- Brings clean air to the far end of a robot's hollow forearm, so that no solvent vapour stays there.
- Datum: the air inlet, x along the forearm.
- Near end: a 4.2 mm hole along x, from x = 2 to 11.
- Far end: a blind 4.2 mm hole along x in a plate whose face is at x = 455, 37 mm to the right and 26 mm down; 6 mm deep.
- The wide chamber ends at x = 140. Beyond it the cavity is 79 mm wide, centred 61 mm to the right.
- A 12 mm shaft spins parallel to x, 33 mm to the right and 50 mm down.
- Flow: about 12.5 L/min, to be released near the far plate.
- 400 a year.

Both holes run along x but lie √(37² + 26²) = 45 mm apart, so a straight tube can't enter them. I crank a 4 × 0.5 mm tube of 304 stainless: about 35 mm straight, a 30° slope, then straight to the tip. The slope is over by about x = 124, before the cavity narrows. Both bends have a 20 mm radius, so one bending tool does.

The tube is 460 mm long over its ends. Its tip stands 5 mm deep in the far hole, which steadies it without a bracket and keeps it 16 mm clear of the spinning shaft. The near end is glued in.

That far hole nearly closes the tip, so the air leaves through a 2 mm cross hole, 14 mm from the end and 9 mm short of the plate. Stainless needs no coating inside such a narrow bore.

The model, in build123d:

```python
"""Purge lance.

The origin is the air inlet. Here z runs along the forearm (the brief's x), and x points the way the tube is cranked: to the right and down.
"""

import math
from collections import namedtuple
from build123d import *

def face(way, x=0, y=0, z=0):
    """A frame at x, y, z whose own z points that way; on upright faces its y points up."""
    across, out = {"+Z": ((1, 0, 0), (0, 0, 1)), "-Z": ((1, 0, 0), (0, 0, -1)),
                   "+Y": ((-1, 0, 0), (0, 1, 0)), "-Y": ((1, 0, 0), (0, -1, 0)),
                   "+X": ((0, 1, 0), (1, 0, 0)), "-X": ((0, -1, 0), (-1, 0, 0))}[way]
    return Plane((x, y, z), across, out).location


def polar(r, angle):
    return r * math.cos(math.radians(angle)), r * math.sin(math.radians(angle))


Bolts = namedtuple("Bolts", "at points size length grip")
SHOULDER_X, SHOULDER_Z = 165, 345
ARM_LENGTH = 615
WRIST_X, WRIST_Z = 658, 128
CHEEK_OUT = 115
L_LEFT = face("+Y", SHOULDER_X, 0, SHOULDER_Z)
BARREL_RIGHT = -66
U_RIGHT = face("-Y", z=ARM_LENGTH)
JOINT_X = -158
BEAM_END = WRIST_X + JOINT_X
BULKHEAD = 40
SHOULDER_NOZZLE, ELBOW_NOZZLE, BOX_NOZZLE = (Bolts(at, [(0, 0)], 5, 5, 0) for at in (
    L_LEFT * Pos(*polar(108, -60), CHEEK_OUT), U_RIGHT * Pos(-20, -74, -BARREL_RIGHT), face("-X", BULKHEAD, 61, WRIST_Z + 34)))
LANCE_D, LANCE_WALL, LANCE_SEAT, LANCE_VENT, LANCE_TIP = 4, 0.5, (4.2, 6), (2, 14), (24, 8)  # seat: size, depth; vent: size, from the tip
LANCE_LEAD, LANCE_ANGLE, LANCE_BEND = 40, 30, 20
LANCE_START = BOX_NOZZLE.at.position + (BOX_NOZZLE.length, 0, 0)
LANCE_CRANK = Vector(0, LANCE_TIP[0] - LANCE_START.Y, WRIST_Z + LANCE_TIP[1] - LANCE_START.Z)
LANCE_REACH = BEAM_END + LANCE_SEAT[1] - 1 - LANCE_START.X
CUT = Mode.SUBTRACT


def rods(at, points, d, z0, z1, mode=Mode.ADD):
    add([at * Pos(x, y, z0) * Solid.make_cylinder(d / 2, z1 - z0) for x, y in points], mode=mode)


def rod(at, d, z0, z1, mode=Mode.ADD):
    rods(at, [(0, 0)], d, z0, z1, mode)


crank = LANCE_CRANK.length
with BuildPart() as part:
    with BuildLine(Plane.XZ) as path:
        FilletPolyline((0, 0), (0, LANCE_LEAD), (crank, LANCE_LEAD + crank / math.tan(math.radians(LANCE_ANGLE))), (crank, LANCE_REACH), radius=LANCE_BEND)
    with BuildSketch():
        Circle(LANCE_D / 2)
        Circle(LANCE_D / 2 - LANCE_WALL, mode=CUT)
    sweep(path=path.line)
    rod(face("+X", crank, 0, LANCE_REACH - LANCE_VENT[1]), LANCE_VENT[0], -LANCE_D, LANCE_D, CUT)

result = part.part
```
